Four of these hold two 5 mm plastic plates 50.5 mm apart, face to face, in a school robot; that makes 1,200 a year. Both plates have 3.8 mm holes on the post's axis, and a 7 x 0.5 mm washer lies between post and plate at each end.

The upper plate is fitted out on the bench with its posts already on it. It is then lowered onto the other plate, which can be reached only from below at that stage. All hardware is M3: screws from above project 4 to 5.2 mm past the upper washer, and nuts below are 2.4 mm thick on a 0.5 mm washer. Joints are tightened to 0.25 N m, about 420 N. In the worst case one post takes a leaning hand's whole 100 N. Teachers must be able to undo it with a small spanner.

Because the upper plate arrives with its posts on, each post needs a foot that drops through a hole and takes a nut from below. So the foot is an M3 stud and the top is tapped.

I turn it from 5 mm brass hexagon, which cuts and threads cleanly and gives the spanner its flats. The body is 49.5 mm long: 50.5 less two washers. The stud is 9.5 mm. Washer, plate, washer and nut use 8.4, so 1.1 mm shows past the nut. The top is threaded 9 mm deep in a 10.5 mm hole, so the screws never bottom.

A relief 1.5 mm wide and 2.3 mm in diameter lets the thread run out before the shoulder. It is the weakest section: 420 N on 4.15 mm² is 101 MPa. The hand's 100 N on the chamfered end face, 9.5 mm², adds only about 10 MPa.

CAD program (CadQuery, mm):

```python
"""Deck post."""

from math import cos, radians, tan
import cadquery as cq

WASHER_T = 0.5
M3 = 3
DECK_GAP = 50.5
POST_AF = 5
POST_CHAMFER = 0.6
POST_L = DECK_GAP - 2 * WASHER_T
POST_THREAD, POST_DRILL, STUD_L, STUD_CHAMFER, RELIEF_D, RELIEF_W = 9, 10.5, 9.5, 0.4, 2.3, 1.5


def turned(points):
    """A section of (radius, z) corners, revolved about z."""
    return cq.Workplane("XZ").polyline(points).close().revolve(360, (0, 0, 0), (0, 1, 0))


length = POST_L

core_r, land_r = (M3 - 0.5) / 2, POST_AF / 2 - 0.1
foot = [(0, -STUD_L), (M3 / 2 - STUD_CHAMFER, -STUD_L), (M3 / 2, STUD_CHAMFER - STUD_L), (M3 / 2, -RELIEF_W), (RELIEF_D / 2, -RELIEF_W), (RELIEF_D / 2, 0),
        (land_r, 0), (land_r + POST_CHAMFER, POST_CHAMFER)]
top = [(land_r + POST_CHAMFER, POST_CHAMFER), (land_r, 0), (M3 / 2 + 0.15, 0), (M3 / 2, 0.15), (M3 / 2, POST_THREAD), (core_r, POST_THREAD), (core_r, POST_DRILL),
       (0, POST_DRILL + core_r * tan(radians(31)))]

result = (
    cq.Workplane("XY")
    .workplane(offset=-STUD_L)
    .polygon(6, POST_AF / cos(radians(30)))
    .extrude(STUD_L + length)
    .intersect(turned(foot + [(r, length - depth) for r, depth in top]))
)
```
